The last gear of a toy robot's drive must let go when the wheels jam. It turns the spindle through a spring clutch, and you are designing the gear around that clutch.

Heights start at the top of the spindle's collar, which is 7 mm across and carries the gear. The clutch's hub is 5.6 mm across. Its three arms, evenly spaced, lie between 1.3 and 3.2. Each ends in a nose of 1 mm radius that reaches 8.64 mm from the axis when free, with a stiffness of 10 N/mm. The clutch should slip at about 55 mN m, and until then only the arms may pass torque.

The driving pinion has 10 teeth, module 0.5, 20°, profile shift +0.3, at 13.5 mm centres. Its teeth run from 0.7 to 3.9, where the next gear begins. Greased, 117 rpm, 20,000 a year.

At 13.5 mm centres, a 10-tooth pinion of module 0.5 leaves 44 teeth for this gear, with a shift of -0.3 to match. At 55 mN m its teeth carry 55 / 11 = 5 N, which acetal bears easily on a 2 mm face.

The gear is a toothed ring on a thin web. The web is 1.1 mm thick in the 1.3 mm between collar and arms, and its bore is 5.8 mm on the 5.6 mm hub. The play of 0.2 mm in both directions keeps the web from being pinched there. The pinion still pushes the bore against the hub, with up to 5 / cos 20° = 5.3 N. At a friction coefficient of 0.2 this passes 0.2 × 5.3 × 2.9 = 3 mN m beside the arms, about 6% of the clutch's torque. The brief allows none, so the gear misses this need. Grease lowers the friction but can't end it: either the gear must run on a fixed ring of the gear case, with its bore clear of the hub, or the buyer must allow these 3 mN m.

Inside the ring is a room of 8 mm radius with twelve notches 0.6 mm deep. Twelve divides by three, so all the noses drop in together. To slip, each nose moves in by 0.64 mm and presses with 6.4 N. At 55 mN m, less the 3 mN m at the hub, each one takes 52 / (3 × 8) = 2.2 N sideways. Friction will shift this, so the torque must be tested.

Behind the notches 1.6 mm of ring remains.

The model, in CadQuery:

```python
"""Spindle wheel. Sits on the clutch's hub, between the spindle's collar and the clutch's arms."""

import math
import cadquery as cq

MODULE, PRESSURE_ANGLE, SHIFT, BACKLASH = 0.5, 20, 0.3, 0.1
WHEEL_TEETH = 44
ROOT_ROUND = 0.3  # depth of the rounded root under the flanks
GEAR_W = 2
WEB_D, WEB_T = 19.6, 1.1
CLUTCH_ROOM_R, NOTCHES, NOTCH_R, NOTCH_DEPTH = 8, 12, 1.5, 0.6
CLUTCH_HUB_D = 5.6
CLUTCH_PLAY = 0.2  # the wheel slips freely under the arms and round the hub, which swells on the spindle's knurl


def polar(radius, degrees):
    return radius * math.cos(math.radians(degrees)), radius * math.sin(math.radians(degrees))


def half_tooth(teeth, shift, radius):
    """Half of the angle, in radians, that an involute tooth takes at this radius."""
    pressure = math.radians(PRESSURE_ANGLE)
    here = math.acos(min(1, MODULE * teeth / 2 * math.cos(pressure) / radius))
    at_pitch = (math.pi / 2 + 2 * shift * math.tan(pressure) - BACKLASH / 2 / MODULE) / teeth
    return at_pitch + math.tan(pressure) - pressure - math.tan(here) + here


def gear_outline(plane, teeth, shift):
    """A spur gear with a tooth on +x and fully rounded roots."""
    pitch = MODULE * teeth / 2
    tip, root = pitch + MODULE * (1 + shift), pitch - MODULE * (1.25 - shift)
    foot = root + ROOT_ROUND
    middle = (foot + tip) / 2

    def flank(k, side, radius):
        return polar(radius, k * 360 / teeth + side * math.degrees(half_tooth(teeth, shift, radius)))

    outline = plane.moveTo(*flank(0, -1, foot))
    for k in range(teeth):
        outline = (
            outline.threePointArc(flank(k, -1, middle), flank(k, -1, tip))
            .lineTo(*flank(k, 1, tip))
            .threePointArc(flank(k, 1, middle), flank(k, 1, foot))
            .threePointArc(polar(root, (k + 0.5) * 360 / teeth), flank(k + 1, -1, foot))
        )
    return outline.close()


web_top = cq.Workplane("XY").workplane(offset=WEB_T)

clutch_room = web_top.circle(CLUTCH_ROOM_R).extrude(GEAR_W)
notches = (
    web_top.polarArray(CLUTCH_ROOM_R + NOTCH_DEPTH - NOTCH_R, 0, 360, NOTCHES)
    .circle(NOTCH_R)
    .extrude(GEAR_W)
)
gear = gear_outline(web_top, WHEEL_TEETH, -SHIFT).extrude(GEAR_W).cut(clutch_room).cut(notches)

wheel = (
    cq.Workplane("XY")
    .circle(WEB_D / 2)
    .circle((CLUTCH_HUB_D + CLUTCH_PLAY) / 2)
    .extrude(WEB_T)
    .union(gear)
)

result = wheel
```
